- Front of a light-tight chamber; it carries the frame of a small loading door.
- Datum: x from the middle, y from the housing's front, z from the bench (mm).
- Stands on a plate with its top at z 18; M3 screws come up through it at x ±100, y 12.
- Closes the ends of two side walls at y 16, whose outer faces are at x ±183.5, with M4 threads at x ±177.5, z 26 and 91.
- A lid lies above at z 100; its foam seal needs a 2 mm gap and presses about 0.03 N per mm.
- Door frame: body 184 x 56, corners R4, centred at x 64.5, z 59, passes through. Its 3 mm flange bears on the front, with M3 screws at x -15.5 and 144.5, z 26 and 92.
- Lamp board in front: M3 at x -159, z 39 and 75. Its lead needs an 8 mm hole at x -135, z 57.
- Housing sheet ahead, inner face y 2; flange and board need 6 mm.
- A stalled drawer can push the frame with 44 N.
- The instrument runs on mains; wall and door frame are earthed through their screws.
- 200 a year.

This wall is a window with threads round it, and it must stay flat for two light seals. I mill it from aluminium plate and anodise it black, with all threads and countersinks masked: the coat insulates, and the earth connection runs through the screws.

The 6 mm that flange and board need ahead leaves y 8 to 16, so the wall is 8 mm thick. The M3 threads in its lower edge then keep 2.5 mm of metal on either side. They are 9 mm deep, and the core hole under the window ends 2.3 mm below it.

The window is 184.4 x 56.4, 0.2 mm of play all round the door frame. It leaves a strip only 10.8 mm high along the top, 184 mm long. Under the foam's 0.03 N/mm that strip sags about 0.01 mm, so the seal stays even. The top edge is at z 98, which gives the foam its 2 mm.

Four countersunk M4 screws go into the side walls' ends. Their heads end flush, so nothing stands up under the parts in front. All other threads go right through.

The part in CadQuery (millimetres):

```python
"""Front wall."""

import cadquery as cq

PITCH = {3: 0.5}
CORE = {3: 2.5}
CLEARANCE = {4: 4.5}
SUNK_HEAD = 2.24  # ISO 10642 head, in diameters

WIDTH = 372
FOOT_H = 10
DECK_Z = 102
SHEET = 2
PLAY = 0.2
HALF = WIDTH / 2
INNER = HALF - SHEET
HOUSING_PLAY = 0.5  # a side, for the coat and two bends' scatter
CHASSIS = INNER - HOUSING_PLAY
LAMP_Z = 57
FLOOR_T, SIDE_T, END_T, FRONT_WALL_Y = 8, 12, 8, 8
FLOOR_Z, WALL_Z = FOOT_H + FLOOR_T, DECK_Z - SHEET
WALL_X = CHASSIS - SIDE_T / 2
DECK_GAP = 2
PLUG_D = 8
DOOR_X = 64.5
BEZEL_Z = 59
BEZEL_H = 56
BEZEL_R = 4
BEZEL_SPIGOT = 184  # the flange laps the wall's window all round
LAMP_BOARD_X = -165
LAMP_HOLES = [(6, -18), (6, 18)]

# Seats on the front face are (x, z), those on the underside (x, y)
SILL_SEATS = [(s * 100, FRONT_WALL_Y + END_T / 2) for s in (-1, 1)]
FRONT_SEATS = [(s * WALL_X, z) for s in (-1, 1) for z in (26, 91)]
BEZEL_SEATS = [(DOOR_X + s * 80, BEZEL_Z + t * 33) for s in (-1, 1) for t in (-1, 1)]
LAMP_SEATS = [(LAMP_BOARD_X + x, LAMP_Z + y) for x, y in LAMP_HOLES]
PLUG_SEAT = (-135, LAMP_Z)

front = cq.Workplane("XZ", origin=(0, FRONT_WALL_Y, 0))
underside = cq.Workplane("XY", origin=(0, 0, FLOOR_Z))

window = (
    cq.Workplane("XY")
    .box(BEZEL_SPIGOT + 2 * PLAY, 3 * END_T, BEZEL_H + 2 * PLAY)
    .edges("|Y")
    .fillet(BEZEL_R + PLAY)
    .translate((DOOR_X, FRONT_WALL_Y + END_T / 2, BEZEL_Z))
)

wall = (
    cq.Workplane("XY")
    .box(2 * CHASSIS, END_T, WALL_Z - DECK_GAP - FLOOR_Z, centered=(True, False, False))
    .translate((0, FRONT_WALL_Y, FLOOR_Z))
    .cut(window)
)

# Countersunk screws into the side walls
wall = wall.copyWorkplane(front).pushPoints(FRONT_SEATS).cskHole(CLEARANCE[4], SUNK_HEAD * 4, 90)

# Blind threads for the floor, with three pitches of core hole under the thread
wall = wall.copyWorkplane(underside).pushPoints(SILL_SEATS).circle(3 / 2).cutBlind(9)
wall = wall.copyWorkplane(underside).pushPoints(SILL_SEATS).circle(CORE[3] / 2).cutBlind(9 + 3 * PITCH[3])

# Bezel, lamp board and plug
wall = wall.copyWorkplane(front).pushPoints(BEZEL_SEATS + LAMP_SEATS).hole(3)
wall = wall.copyWorkplane(front).pushPoints([PLUG_SEAT]).hole(PLUG_D)

result = wall
```
